- Closes the rear opening of a robot's pedestal and carries everything that plugs in there. 1,500 a year.
- Datum: pedestal centreline (y) and floor (z). The flat rear face spans y ±90, z 9 to 190. Its opening spans y ±74, z 41 to 175. Six M5 threads lie at y ±81, z 44, 108 and 172, and a gasket lies between.
- Two cable sockets: opening 64 × 34 mm, flange 93 × 43, four M4 screws on 83 × 32. Their hoods need about 90 mm between centres to latch.
- Battery box: body 36 mm square, flange 44 × 64, two M4 screws 54 apart.
- Air union for a 12.5 mm hole; M5 earth stud, which needs metal contact.
- Inside: a circuit board, 70 × 34 mm, on four press-in standoffs of 4.2 mm, 61 × 25 apart.
- Plugs are pulled by hand. Overspray and wiping, IP54.

The panel must hold ten M4 screws without loose nuts behind it. I take 4 mm S235 sheet, laser cut: it gives an M4 thread 5.7 turns, where 2 mm would give fewer than three. Steel also takes the stud's thread, and paint is kept off round it.

The plate is 176 × 162 mm, inside the pedestal's flat face. The wide sockets share one column at y = 25, at z = 62 and 154. That is 92 mm between centres, so both hoods latch, and both cut-outs stay inside the opening. The board's four holes are centred midway between them, on z = 108, where the board clears each cut-out by 12 mm.

The narrow items fill the other column, at y = −49: battery box on top, air inlet below it, earth stud at the bottom. Battery and socket flanges are then 5.5 mm apart, and both clear the heads of the edge screws by about 5 mm.

The model, in build123d:

```python
"""Connector panel."""

import math
from typing import NamedTuple
from build123d import *

LEAD_IN = 0.5
SQUEEZED = 0.8
PITCH = {3: 0.5, 4: 0.7, 5: 0.8, 6: 1, 8: 1.25, 10: 1.5, 12: 1.75, 16: 2}
CLEARANCE = {3: 3.4, 4: 4.5, 5: 5.5, 6: 6.6, 8: 9, 10: 11, 16: 18}
COUNTERBORE = {3: 6.5, 4: 8, 5: 10, 6: 11, 8: 15, 10: 18, 16: 34}


def point(axis, level, u=0, v=0):
    """The point at this level along an axis; u and v are the other two of x, y, z."""
    return {"x": (level, u, v), "y": (u, level, v), "z": (u, v, level)}[axis]


def facing(way, level, spot=(0, 0)):
    """A place on a face that looks this way ("+x", "-y", ...)."""
    return Plane(point(way[1], level, *spot), point(way[1], 0, 1), point(way[1], int(way[0] + "1"))).location


def places(way, level, spots):
    return [facing(way, level, spot) for spot in spots]


def polar(radius, angle, centre=(0, 0)):
    return centre[0] + radius * math.cos(math.radians(angle)), centre[1] + radius * math.sin(math.radians(angle))


def circle_of(count, across, start=0, centre=(0, 0)):
    return [polar(across / 2, start + 360 * k / count, centre) for k in range(count)]


def corners_of(wide, high, centre=(0, 0)):
    return [(centre[0] + a * wide / 2, centre[1] + b * high / 2) for a, b in ((1, -1), (1, 1), (-1, 1), (-1, -1))]


def slab(u0, u1, v0, v1, r):
    """A rounded rectangle as an outline: circles (u, v, radius), anticlockwise, that a belt is drawn round."""
    return [(u1 - r, v0 + r, r), (u1 - r, v1 - r, r), (u0 + r, v1 - r, r), (u0 + r, v0 + r, r)]


class Holes(NamedTuple):
    """Like holes; each place is a mouth, with z out of the metal. relief: a counterbore or spot face above the mouth (across, high)."""
    name: str
    places: list
    d: float
    depth: float
    kind: str = "drilled"
    through: bool = False
    relief: tuple = ()

    def on(self, frame):
        return self._replace(places=[frame * p for p in self.places])


class Bore(NamedTuple):
    """A stepped bore: (diameter, depth from the mouth) for each step; fits: the diameters that are H7."""
    name: str
    place: Location
    steps: list
    fits: tuple = ()

    def on(self, frame):
        return self._replace(place=frame * self.place)


class Screws(NamedTuple):
    """Like screws; each place is the mouth of a thread, with z toward the head, which bears grip above it."""
    name: str
    places: list
    size: int
    length: int
    grip: float
    standard: str = "ISO4762"

    def on(self, frame):
        return self._replace(places=[frame * p for p in self.places])

    @property
    def heads(self):
        return [p * Pos(0, 0, self.grip) for p in self.places]

    def tapped(self, through=0, relief=()):
        depth = through or self.length - self.grip + 2 * PITCH[self.size]
        return Holes(self.name, self.places, self.size, depth, "tapped", bool(through), relief)

    def clear(self, sunk=0, across=0):
        relief = (across or COUNTERBORE[self.size], sunk) if sunk else ()
        return Holes(self.name, self.heads, CLEARANCE[self.size], self.grip, "drilled", True, relief)


PANEL_AT = -168
PANEL_THICK = 4
PANEL = slab(-88, 88, 27, 189, 6)
SOCKET_SPOTS = {"power": (25, 62), "signal": (25, 154)}
SOCKET_CUTOUT = (64, 34)
SOCKET_PITCH = (83, 32)
BATTERY_SPOT = (-49, 138)
BATTERY_BOX = 36
AIR_INLET, EARTH_SPOT, BOARD_SPOT = (-49, 86), (-49, 58), (25, 108)
BOARD_PITCH = (61, 25)
PANEL_BACK = PANEL_AT - SQUEEZED
PANEL_FACE = PANEL_BACK - PANEL_THICK
PANEL_SPOTS = [(y, z) for y in (-81, 81) for z in (44, 108, 172)]
PANEL_SCREWS = Screws("panel", places("-x", PANEL_AT, PANEL_SPOTS), 5, 12, PANEL_THICK + SQUEEZED)
SOCKET_SCREWS = Screws("socket", places("-x", PANEL_FACE, [p for s in SOCKET_SPOTS.values() for p in corners_of(*SOCKET_PITCH, s)]), 4, 10, 5)
BATTERY_SCREWS = Screws("battery box", places("-x", PANEL_FACE, circle_of(2, 54, 90, BATTERY_SPOT)), 4, 10, 5)
EARTH_STUD_SIDES = [facing("-x", PANEL_FACE, EARTH_SPOT), facing("+x", PANEL_BACK, EARTH_SPOT)]
EARTH_STUD_THREAD = Holes("earth", EARTH_STUD_SIDES[:1], 5, PANEL_THICK, "tapped", True)
PANEL_CUTS = [SOCKET_SCREWS.tapped(PANEL_THICK), BATTERY_SCREWS.tapped(PANEL_THICK), EARTH_STUD_THREAD,
              Holes("standoff", places("-x", PANEL_FACE, corners_of(*BOARD_PITCH, BOARD_SPOT)), 4.2, PANEL_THICK, through=True)]


def belt(outline):
    """The face inside a belt drawn anticlockwise round circles (u, v, radius); a negative radius presses in from outside."""
    if len(outline) == 1:
        return Face(Wire.make_circle(outline[0][2], Plane((*outline[0][:2], 0))))
    normals = []
    for a, b in zip(outline, outline[1:] + outline[:1]):
        heading = math.atan2(b[1] - a[1], b[0] - a[0])
        normals.append(math.degrees(heading - math.acos((a[2] - b[2]) / math.dist(a[:2], b[:2]))))
    edges = []
    for k, (a, b) in enumerate(zip(outline, outline[1:] + outline[:1])):
        come, go = normals[k - 1], normals[k]
        turn = (go - come) % 360 - 360 * (a[2] < 0)
        edges.append(Edge.make_three_point_arc(*(polar(a[2], come + turn * t, a) for t in (0, 0.5, 1))))
        edges.append(Edge.make_line(polar(a[2], go, a), polar(b[2], go, b)))
    return Face(Wire(edges))


def across(axis, level):
    """The sketch plane at this level along an axis."""
    return {"x": Plane.YZ.offset(level), "y": Plane.XZ.offset(-level), "z": Plane.XY.offset(level)}[axis]


def spun(profile):
    """A closed profile of (radius, z), revolved about z."""
    corners = [p for p, q in zip(profile, profile[1:] + profile[:1]) if math.dist(p, q) > 1e-6]
    return Solid.revolve(Face(Wire.make_polygon([(r, 0, z) for r, z in corners])), 360, Axis.Z)


def hole_tool(h):
    r, top = h.d / 2, h.relief[1] if h.relief else 0
    mouth = [(0, top), (h.relief[0] / 2, top), (h.relief[0] / 2, 0)] if h.relief else [(0, 0)]
    if h.through or h.kind in ("drilled", "flat"):
        return spun([*mouth, (r, 0), (r, -h.depth), (0, -h.depth)])
    pilot, floor = pilot_hole(h)
    return spun([*mouth, (r, 0), (r, -h.depth), (pilot / 2, -h.depth), (pilot / 2, -floor), (0, -floor)])


def pilot_hole(h):
    """Diameter and depth of the drilling under a thread or a reamed hole."""
    return (round(h.d - PITCH[h.d] + 0.01, 1), h.depth + 2 * PITCH[h.d]) if h.kind == "tapped" else (round(h.d) - 0.2, h.depth + 1)


def bore_tool(b):
    profile, top = [(0, 0)], 0
    for d, depth in b.steps:
        lead = LEAD_IN * (d in b.fits)
        profile += [(d / 2 + lead, -top), (d / 2, -top - lead), (d / 2, -depth)]
        top = depth
    return spun([*profile, (0, -top)])


def machine(*cuts):
    """Cuts bores and holes into the part in hand."""
    for cut in cuts:
        tools = [cut.place * bore_tool(cut)] if isinstance(cut, Bore) else [p * hole_tool(cut) for p in cut.places]
        add(tools, mode=Mode.SUBTRACT, clean=False)


with BuildPart() as part:
    with BuildSketch(across("x", PANEL_FACE)):
        add(belt(PANEL))
        with Locations(*SOCKET_SPOTS.values()):
            RectangleRounded(*SOCKET_CUTOUT, 2, mode=Mode.SUBTRACT)
        with Locations(BATTERY_SPOT):
            RectangleRounded(BATTERY_BOX + 1, BATTERY_BOX + 1, 3, mode=Mode.SUBTRACT)
        with Locations(AIR_INLET):
            Circle(12.5 / 2, mode=Mode.SUBTRACT)
    extrude(amount=PANEL_THICK)
    machine(PANEL_SCREWS.clear(), *PANEL_CUTS)

result = part.part
```
